The front motor housings of an inspection robot are open at their inner end, and something must keep loft dust off the motor's encoder. We need 100 a year. Seen from the side and measured from the axle, the end face runs from y 22, where it is 50 mm high, to y −27, where it is 44 mm high, and is then bevelled to 36 mm at y −31. In it are a 37.6 mm round opening centred at y −7, a window beside it that ends 2.4 mm short of the rear edge, and an open channel, 1.4 mm wide on a 21 mm radius, that holds a lamp's lead; towards the front it widens to a mouth 6 mm high, which ends 1.4 mm short of the front edge. The camera nose slides past 0.5 mm away and mustn't rub. The motor ends 2 mm inside and can warm the housing to about 80 °C.

With 0.5 mm to the nose there's no room for a cap or for screw heads, so the cover is a film. Self-adhesive polyester, 0.1 mm thick, leaves 0.4 mm for the nose to slide past, and it stands 80 °C.

It follows the housing's end but stays 0.2 mm inside the top, bottom and front edges, so the nose can't catch a lip and peel it. At the rear it runs right to the edge, because only 2.4 mm of land is left there for the adhesive. Above the lamp lead's channel about 1.3 mm of land remains, and in front of the channel's mouth 1.2 mm, the least anywhere along the film's edge.

It has no holes. It shuts the motor's room, the window and the channel in one go, and also keeps the lamp's lead in place. It's laser-cut, and a new one goes on whenever the motor has been out.

The model, in CadQuery:

```python
"""Housing film, drawn flat: x is the housing's y, counted from the axle, y is its height and z the film's thickness."""

import cadquery as cq

WHEELBASE = 202
HULL = 158
HULL_H = 50
HALF, TOP = HULL / 2, HULL_H / 2
PLAY = 0.2
FILM_T = 0.1
HOUSING_BACK, HOUSING_FRONT, HOUSING_TIP = WHEELBASE / 2 - HALF, -31, 22
HOUSING_BEVEL = 4


def folded(points):
    """The upper half of an outline, and its mirror image."""
    return [*points, *((u, -v) for u, v in reversed(points))]


def housing_outline(grow=0):
    """A motor housing's side, in (y, z)."""
    return folded([(HOUSING_BACK, TOP + grow), (HOUSING_FRONT + HOUSING_BEVEL - grow / 2, HOUSING_TIP + grow), (HOUSING_FRONT - grow, HOUSING_TIP - HOUSING_BEVEL + grow / 2)])


film = cq.Workplane("XY").polyline(housing_outline(-PLAY)).close().extrude(FILM_T)

result = film
```
